- Purpose: close a bearing housing on a robot's levelling rods, keep the bearing's outer rings in, and hold grease for life.
- Datum: the housing's outer face; depths go inward.
- Housing: 55 mm bore, in iron or aluminium, so its finished size runs from 54.95 to 54.98. Four M6 threads on a 68 circle.
- Outer rings end at depth 16. The roller cages stand out of them and need 52 mm clear.
- In the middle, a screw head on a 44 mm washer stands 3 out of the datum and turns with the pin.
- At one of the places another arm passes 13 out from the datum; cap and fasteners must stay inside that.
- The rod's pull acts across the bearing; only stray end load reaches the cap.
- 400 a year, for a dusty hall.

The 13 mm of room rules this part. The screw head needs 3 mm plus clearance, so the cap is 8 thick and hollowed 4 deep. That leaves a 4 mm floor and 1 mm over the head. Button-head M6 screws add 3.3, or 11.3 in all. Ordinary cap screws, 6 high, would make 14 and strike the passing arm.

A spigot reaches 15.85 into the bore and stops 0.15 short of the outer rings. It keeps them in without loading the rollers when the screws are tightened. It is 54.9 outside, so it enters both the iron and the aluminium housing, and 52 inside, to clear the cages. That leaves a wall of only 1.45, enough for stray end load.

The piece is round but for its four holes, so it is turned from C45 and drilled. The flange is 81 across, which leaves 3.2 mm outside the holes.

The model, in CadQuery:

```python
"""Rod cap."""

import cadquery as cq

LEAD_IN = 0.8  # chamfer on seats, pilots and shaft ends
SPIGOT = 0.05
WARM_TIGHT = 0.05
END_PLAY = 0.15  # between a cover's spigot and the outer ring that it keeps in
NOSE = 0.4  # radius in the corners of turned shoulders
CLEARANCE = {6: 6.6}

# Two taper roller bearings, matched back to back with their spacers. The width is over the cones; each cup ends set_back inside it (T - C of ISO 355).
ROD_PAIR_OD = 55
ROD_PAIR_WIDTH = 38
ROD_PAIR_SET_BACK = 4
ROD_PAIR_CAGE = 52  # the cages stand out of the cups, and whatever bears on a cup leaves them this bore (Db of DIN 720)

HOUSING = 60
ROD_SHOULDER = 10  # where the cones begin, from the housing's other face
CAP_CIRCLE = 68

ROD_STACK = ROD_SHOULDER + ROD_PAIR_WIDTH
CAP_T = 8
CAP_OD = CAP_CIRCLE + 13
RECESS_TOP = 4

SPIGOT_D = ROD_PAIR_OD - WARM_TIGHT - SPIGOT  # what enters a bearing's seat behind it
SPIGOT_END = END_PLAY + ROD_STACK - ROD_PAIR_SET_BACK - HOUSING
SPIGOT_WALL = (SPIGOT_D - ROD_PAIR_CAGE) / 2

flange = cq.Workplane("XY").circle(CAP_OD / 2).extrude(CAP_T).faces("|Z").edges().chamfer(LEAD_IN)
spigot = cq.Workplane("XY", origin=(0, 0, SPIGOT_END)).circle(SPIGOT_D / 2).extrude(-SPIGOT_END)
recess = (
    cq.Workplane("XY", origin=(0, 0, SPIGOT_END))
    .circle(ROD_PAIR_CAGE / 2)
    .extrude(RECESS_TOP - SPIGOT_END)
    .faces(">Z")
    .edges()
    .fillet(NOSE)
)

result = (
    flange.union(spigot)
    # the corner between spigot and flange
    .edges("%CIRCLE")
    .filter(lambda e: abs(e.Center().z) < 1e-3 and abs(e.radius() - SPIGOT_D / 2) < 1e-3)
    .fillet(NOSE)
    .cut(recess)
    # the thin rim of the spigot
    .faces("<Z")
    .edges()
    .chamfer(min(LEAD_IN, SPIGOT_WALL / 3))
    # screw holes
    .faces(">Z")
    .workplane(origin=(0, 0, CAP_T))
    .polarArray(CAP_CIRCLE / 2, 45, 360, 4)
    .hole(CLEARANCE[6])
)
```
